Four small lights on a battery's circuit board show its charge, but they lie well below the pack's roof. Bring their light to the surface.

Measure from the board's top face. The lights stand in a row, 5 mm apart; keep the first 1 mm above the board free for them. The roof is 1.2 mm thick and arched along the row with a radius of 150 mm; its outer face is 16.4 mm up at the middle of the row. Over each light it has a slot, 2.96 mm along the row and 1.36 mm across. The outside should be smooth to the touch and closed to dust. The row must be quick to fit, since 3,000 packs are built a year.

Four separate rods would mean four small pieces to place, so I join them into one comb of translucent PC, moulded flat. It is 1.2 mm thick throughout and the mould opens across that thickness, so nothing is undercut.

Each rod is 2.8 mm wide, which leaves 0.08 mm all round in its slot for glue; the glue also shuts out dust. The rods start 1.3 mm above the board, clear of the lights. Their upper ends follow the 150 mm arch and finish flush with the roof.

The bar that joins them is 20 mm long and 2 mm high. It sits just under the roof, far from the lights, where it also stops the comb from being pushed out through the slots. Some light will leak along it to the next rod; whether that can be seen has to be tried.

The model, in CadQuery:

```python
"""Light guide. The board's top face lies at z = 59.9, and the row runs along x with its middle at x = 0."""

import cadquery as cq

CROWN_Z, CROWN_R = 76.3, 150
GAUGE_Y, GAUGE_LIGHTS, GAUGE_PITCH, GAUGE_W, GAUGE_T = 60.3, 4, 5, 2.8, 1.2
BMS_Z = 58.7
BOARD_T = 1.2


def gauge_places():
    return [(GAUGE_PITCH * (k - (GAUGE_LIGHTS - 1) / 2), GAUGE_Y) for k in range(GAUGE_LIGHTS)]


foot = BMS_Z + BOARD_T + 1.3
guide = (
    cq.Workplane("XZ")
    .pushPoints([(x, (foot + CROWN_Z) / 2) for x, _ in gauge_places()])
    .rect(GAUGE_W, CROWN_Z - foot)
    .extrude(GAUGE_T / 2, both=True)
)
bar = (
    cq.Workplane("XZ")
    .center(0, CROWN_Z - 2.7)
    .rect(GAUGE_PITCH * GAUGE_LIGHTS, 2)
    .extrude(GAUGE_T / 2, both=True)
)
crown = (
    cq.Workplane("XZ")
    .center(0, CROWN_Z - CROWN_R)
    .circle(CROWN_R)
    .extrude(GAUGE_T, both=True)
)

result = guide.union(bar).intersect(crown)
```
